To thread ribbons, the operator of a ribbon printer turns a plated steel shaft, 9.95 mm in diameter, by hand, and its cams draw a sprung roller back; this part carries one end of that shaft. It stands on the end face of an aluminium side plate 16 mm thick, with the shaft's axis 23 mm outside that face and two M5 threads in the face 20 mm above and below the axis. A link slides along the plate's inner side and the head of a spring screw turns 1.6 mm beyond its outer side, the cam pushes the shaft toward the plate with about 100 N several times a day, and two nips with two ends each bring the yearly need to 240.

The shaft turns slowly and only a few times a day, so it needs no separate bush: brass runs well on plated steel, and the whole bracket is made of it. With 100 N on a bore 10 mm wide and 16 mm long, the pressure is 100 / 160 = 0.6 MPa.

The bracket is milled from plate and is 16 mm thick, exactly as thick as the side plate. It thus keeps out of the way of the link on one side and of the screw head on the other.

A foot 52 mm long and 6 mm thick lies on the plate's end and has two 5.5 mm holes. The cam presses it against the plate, so the M5 screws only keep it in place. From the foot a body 22 mm high reaches out round the shaft and leaves 6 mm of brass above and below the bore. The 4 mm fillets at its root add metal there and still clear the 8.5 mm screw heads.

CAD program (build123d, mm):

```python
"""Cam bearing. The shaft's axis is x = z = 0, and the side plate's end face is x = -23.
y runs outward from the middle of the roller, so the part lies between y = 133 and y = 149."""

from math import radians, sin, tan
from build123d import *

UP = (0, 0, 1)
RIGHT = (1, 0, 0)
BACK = (0, 1, 0)
BOTH = (-1, 1)
CLEAR = {3: 3.4, 4: 4.5, 5: 5.5, 6: 6.6, 8: 9, 10: 11, 16: 17.5}
NIP_L = 186
NIP_IN = 133
NIP_OUT = 149
CAM_U = 116
CAM_SHAFT_D = 10
CAM_SCREW_Z = 20
CAM_FOOT_T = 6
CUT = Mode.SUBTRACT


def across(axis, level):
    """The sketch plane square to an axis. Its coordinates are (y, z) for X, (x, z) for Y and (x, y) for Z."""
    return {"X": Plane.YZ.offset(level), "Y": Plane.XZ.offset(-level), "Z": Plane.XY.offset(level)}[axis]


def outline(corners):
    """A face from corners (u, v), or (u, v, radius) where the corner is rounded."""
    points, runs = [Vector(c[0], c[1]) for c in corners], []
    for k, (p, corner) in enumerate(zip(points, corners)):
        if len(corner) < 3 or not corner[2]:
            runs.append([p])
            continue
        a, b = (points[k - 1] - p).normalized(), (points[(k + 1) % len(points)] - p).normalized()
        half, r = radians(a.get_angle(b)) / 2, corner[2]
        runs.append([p + a * (r / tan(half)), p + (a + b).normalized() * (r / sin(half) - r), p + b * (r / tan(half))])
    edges = []
    for run, following in zip(runs, runs[1:] + runs[:1]):
        if len(run) == 3:
            edges.append(Edge.make_three_point_arc(*run))
        if (following[0] - run[-1]).length > 1e-6:
            edges.append(Edge.make_line(run[-1], following[0]))
    return Face(Wire(edges))


def pad(axis, a, b, *outlines, mode=Mode.ADD):
    """Sketches the outlines and extrudes them from a to b along the axis."""
    with BuildSketch(across(axis, min(a, b))) as sketch:
        add([outline(corners) for corners in outlines])
    extrude(sketch.sketch, abs(b - a), dir={"X": RIGHT, "Y": BACK, "Z": UP}[axis], mode=mode)


def boss(axis, a, b, d, centres=((0, 0),), mode=Mode.ADD):
    with BuildSketch(across(axis, min(a, b))) as sketch:
        with Locations(*centres):
            Circle(d / 2)
    extrude(sketch.sketch, abs(b - a), dir={"X": RIGHT, "Y": BACK, "Z": UP}[axis], mode=mode)


def drill(axis, a, b, d, centres=((0, 0),)):
    boss(axis, a, b, d, centres, CUT)


foot = NIP_L / 2 - CAM_U
half = [(foot, 26), (foot + CAM_FOOT_T, 26), (foot + CAM_FOOT_T, 11, 4), (11, 11, 10)]
with BuildPart() as p:
    pad("Y", NIP_IN, NIP_OUT, half + [(c[0], -c[1], *c[2:]) for c in half[::-1]])
    drill("Y", NIP_IN, NIP_OUT, CAM_SHAFT_D)
    drill("X", foot, foot + CAM_FOOT_T, CLEAR[5], [((NIP_IN + NIP_OUT) / 2, s * CAM_SCREW_Z) for s in BOTH])

result = p.part
```
